A conveyor bed stands on four telescopic legs. Design the fixed upper member, 800 a year. Heights are from the floor at nominal setting.

- Top: a pivot plate lies against its back, with M10 bolts at 768.4 and 717.6 mm. The member tilts about the upper bolt. The plate's flange passes over it at 800.7 mm, and the heads of the flange's two M10 bolts hang down to 792.4 mm.
- Lower leg: a channel that slides over the outside, 93.6 mm clear between flanges. Its back has two slots for M10 bolts, 78 × 11 mm, 54 mm apart, at 45 degrees, centred at 205.3 and 259.3 mm. Its foot plate's top is at 5.7 mm.
- A knee brace's M10 bolt passes through the back at 69 mm, and through a vertical slot in the leg's back, 107 × 11 mm.
- Two 75 mm cross ties meet the inside of the back, tops at 330.2 and 571.5 mm.

Each leg carries 5.4 kN, its quarter of the full load and the conveyor's weight. The hall is dry, its floor uneven: the leg must adjust 15 mm up and down without steps.

Stepless height from plain bolts is the main demand. The back has 45-degree slots that cross the leg's, so a bolt sits wherever the two meet. Each slot gives an M10 bolt 68 mm of travel, and a crossing pair gives 2 × 68 × 0.707 = 96 mm of height. Five slots at 54 mm pitch match the leg's pair, and since 54 is less than 96, the ranges overlap. The lowest slot is centred at 69 mm and also passes the brace's bolt.

The member is a 4 mm S235 channel, laser cut, folded, and powder coated after welding. At 92 mm wide it has 0.8 mm of play a side in the leg, and its inside keeps 76 mm flat between the bends for the 75 mm ties.

It is 758.8 mm long. The lower end stands 20.3 mm above the foot plate, so the leg can shorten by more than 15 mm. The top stops 16 mm below the pivot plate's flange, leaving room to tilt. The plate's bolt heads come down to 7.5 mm above the top, so the member's flanges are mitred there.

CAD program (build123d, mm):

```python
"""Upright. Its lower end is at z = 0, which is 26 mm above the floor."""

from build123d import *

IN = 25.4
FORM_T = 4
CLEAR = {4: 4.5, 5: 5.5, 6: 6.6, 8: 9, 10: 11, 12: 13.5, 20: 22}
FLANGE = 1.5 * IN
BED_Z = 31.75 * IN
UPRIGHT_W, UPRIGHT_Z, UPRIGHT_L, MITRE = 92, 26, 29.875 * IN, 2 * IN
SLOT_Z, SLOT_PITCH, SLOTS, SLOT_ANGLE = 69, 54, 5, 45
SLOT_RUN = 34
PIVOT_DROP = 1.5 * IN
PIVOT_ARM = 2 * IN
FROM_LEFT = (Align.MIN, Align.CENTER)


def channel_section(depth, flange, t):
    """A formed channel: its back on the y axis, its toes toward +x."""
    with BuildSketch() as section:
        Rectangle(flange, depth, align=FROM_LEFT)
        with Locations((t, 0)):
            Rectangle(flange, depth - 2 * t, align=FROM_LEFT, mode=Mode.SUBTRACT)
        fillet(section.vertices().group_by(Axis.X)[1], t)
        fillet(section.vertices().group_by(Axis.X)[0], 2 * t)
    return section.sketch


def outline(*corners):
    """A face through the corners, whichever way round they are given."""
    turn = sum(a[0] * b[1] - b[0] * a[1] for a, b in zip(corners, corners[1:] + corners[:1]))
    with BuildSketch() as face:
        Polygon(*(corners if turn > 0 else corners[::-1]), align=None)
    return face.sketch


def slanted_slot(way):
    """A bolt that is 10 across stops at each end of its run."""
    with BuildSketch() as slot:
        SlotOverall(2 * SLOT_RUN + 10, CLEAR[10], rotation=way * SLOT_ANGLE)
    return slot.sketch


with BuildPart() as part:
    extrude(channel_section(UPRIGHT_W, FLANGE, FORM_T), UPRIGHT_L)
    mitre = outline((2 * FORM_T, UPRIGHT_L), (FLANGE, UPRIGHT_L), (FLANGE, UPRIGHT_L - MITRE))
    extrude(Plane.XZ * mitre, UPRIGHT_W, both=True, mode=Mode.SUBTRACT)
    with BuildSketch(Plane.YZ):
        with Locations([(0, SLOT_Z + k * SLOT_PITCH - UPRIGHT_Z) for k in range(SLOTS)]):
            add(slanted_slot(1))
        with Locations([(0, BED_Z - PIVOT_DROP - arm - UPRIGHT_Z) for arm in (0, PIVOT_ARM)]):
            Circle(CLEAR[10] / 2)
    extrude(amount=FORM_T, mode=Mode.SUBTRACT)

result = part.part
```
